- Right outer wall of a benchtop machine's console, in full view; also bears the deck's edge.
- Datum: x from the middle, y from the deck's front edge, z from the bench.
- Outer face x 350; console from y -95 to 635, z 15 to 158; vertical front corner R50.
- Sloping control panel in front: leans 35° from upright, its outer face from (y -95, z 40) to (y -12, z 158). Below it, a recess begins at x 273.
- Deck lies on top, edge at x 325, M3 screws at x 319, y 47, 317, 587.
- Frame bar under the top: M6 at x 340, y 34 and 600.
- A column's foot passes through: y 455 to 555, z 32 to 140.
- Joined for good to front and rear walls, and at x 273 to the recess's back plate.
- 300 a year; indoors, handled daily.

The rounded front corner belongs to this wall, because here it is a plain cylinder that can be rolled. Its upper edge follows the underside of the sloping control panel, cut square to the sheet, so the two meet in one weld line. From x 273 to 309 the control panel's lower bend is cut away and its edge lies at z 40.3, so the wall's edge runs level at that height. If it followed the slope there too, it would drop to z 39.1 and leave a gap of up to 1.3 mm at the root, nearly the sheet's thickness; now about 0.3 mm is left for the weld to fill.

I use 1.5 mm DC01 steel: it bends, rolls and welds well, and the seams can be ground before powder coating. The sheet runs round the R50 corner to x 273, where the recess starts.

A 42 mm ledge is bent inward along the top from y 14 back. It takes three clinched M3 nuts for the deck and two 7 mm holes for the frame's M6 screws. A 1.5 mm relief beside the end of the bend keeps the sheet from tearing where the ledge stops.

The window for the column's foot is 1 mm larger all round, so the console can be fitted before the column.

The part in CadQuery (millimetres):

```python
"""Right panel. The right wall: a ledge on top, the front end rolled round the corner under the control panel."""

import math
import cadquery as cq

CLINCH = {3: (4.2, 6.3, 1.5), 4: (5.4, 7.9, 2)}  # shank, body, height
SHEET, BEND_R = 1.5, 1.5
FOOT_H = 15
HALF_W, FRONT_Y, REAR_Y, CORNER_R = 350, -95, 635, 50
DECK_Z = 160
DECK_T = 2
TOP_Z = DECK_Z - DECK_T
BAND_Z, SLOPE, BROW_R = 40, 35, 3  # the upright band, the panel's lean, its bends
FRONT_LIP_Y = 14
SIDE_LIP_X = 308
PORT_X = (181, 273)
DECK_SIDE_X, DECK_SIDE_Y = 319, (47, 317, 587)
SIDE_BAR_X = 340
SIDE_BAR_SCREWS_Y = (34, 260, 600)
COLUMN_Y = (455, 555)
COLUMN_Z = (32, 475)
COLUMN_PAD_TOP = 140


def slab(xs, ys, zs):
    """A block between two x, two y and two z."""
    size = [abs(b - a) for a, b in (xs, ys, zs)]
    return cq.Workplane("XY").box(*size, centered=False).translate((min(xs), min(ys), min(zs)))


def holes(spots, d, depth):
    """Cutters for holes down from the top of the ledge."""
    return cq.Workplane("XY", origin=(0, 0, TOP_Z)).pushPoints(spots).circle(d / 2).extrude(-depth)


lean, centre = math.radians(SLOPE), cq.Vector(HALF_W - CORNER_R, FRONT_Y + CORNER_R, 0)
under = lambda y: BAND_Z + (y - FRONT_Y) / math.tan(lean) - SHEET / math.sin(lean)
root = BAND_Z + (BROW_R + SHEET) * math.tan(lean / 2) * math.cos(lean) - SHEET * math.sin(lean)  # the control panel's edge where its lower bend is cut away
edge = lambda a: max(root, under(centre.y - CORNER_R * math.sin(a) + SHEET * math.cos(lean) * math.sin(a) ** 2))
ledge = TOP_Z - SHEET
brow = FRONT_Y + (ledge - under(FRONT_Y)) * math.tan(lean)

# the rolled corner
inner_r, diagonal = CORNER_R - SHEET, math.sqrt(0.5)
corner = (
    cq.Workplane("XY", origin=(centre.x, centre.y, FOOT_H))
    .moveTo(CORNER_R, 0)
    .threePointArc((CORNER_R * diagonal, -CORNER_R * diagonal), (0, -CORNER_R))
    .lineTo(0, -inner_r)
    .threePointArc((inner_r * diagonal, -inner_r * diagonal), (inner_r, 0))
    .close()
    .extrude(TOP_Z - FOOT_H)
)
cuts = []  # the sloping edge is cut square to the sheet
for a in (math.radians(k) for k in range(-6, 97, 6)):
    out = cq.Vector(math.cos(a), -math.sin(a), 0)
    section = ((CORNER_R - 4, edge(a)), (CORNER_R + 2, edge(a)), (CORNER_R + 2, 2 * TOP_Z), (CORNER_R - 4, 2 * TOP_Z))
    cuts.append(cq.Wire.makePolygon([centre + out * r + cq.Vector(0, 0, z) for r, z in section], close=True))
corner = corner.cut(cq.Workplane(obj=cq.Solid.makeLoft(cuts)))

front = slab((PORT_X[1], centre.x), (FRONT_Y, FRONT_Y + SHEET), (FOOT_H, edge(math.pi / 2)))

# the side under the control panel
low = ledge - BEND_R - 1
cheek = (
    cq.Workplane("YZ", origin=(HALF_W - SHEET, 0, 0))
    .polyline([
        (centre.y, FOOT_H), (FRONT_LIP_Y, FOOT_H), (FRONT_LIP_Y, low), (FRONT_LIP_Y - SHEET, low),
        (FRONT_LIP_Y - SHEET, ledge), (brow, ledge), (centre.y, under(centre.y)),
    ])
    .close()
    .extrude(SHEET)
    .edges(cq.selectors.NearestToPointSelector((HALF_W - SHEET / 2, brow, ledge)))
    .fillet(BROW_R)
)

# the side and its ledge, one bent sheet
bend = BEND_R + SHEET
side = (
    cq.Workplane("XZ", origin=(0, FRONT_LIP_Y, 0))
    .moveTo(HALF_W, FOOT_H)
    .lineTo(HALF_W, TOP_Z - bend)
    .tangentArcPoint((-bend, bend))
    .lineTo(SIDE_LIP_X, TOP_Z)
    .lineTo(SIDE_LIP_X, ledge)
    .lineTo(HALF_W - bend, ledge)
    .tangentArcPoint((BEND_R, -BEND_R))
    .lineTo(HALF_W - SHEET, FOOT_H)
    .close()
    .extrude(FRONT_LIP_Y - REAR_Y)
)

wall = corner.union(front).union(cheek).union(side)
wall = wall.cut(slab((HALF_W - SHEET, HALF_W), (COLUMN_Y[0] - 1, COLUMN_Y[1] + 1), (COLUMN_Z[0] - 1, COLUMN_PAD_TOP + 1)))  # for the column's pad
wall = wall.cut(holes([(DECK_SIDE_X, y) for y in DECK_SIDE_Y], CLINCH[3][0], SHEET))
wall = wall.cut(holes([(SIDE_BAR_X, y) for y in SIDE_BAR_SCREWS_Y[::2]], 7, SHEET))

result = wall
```
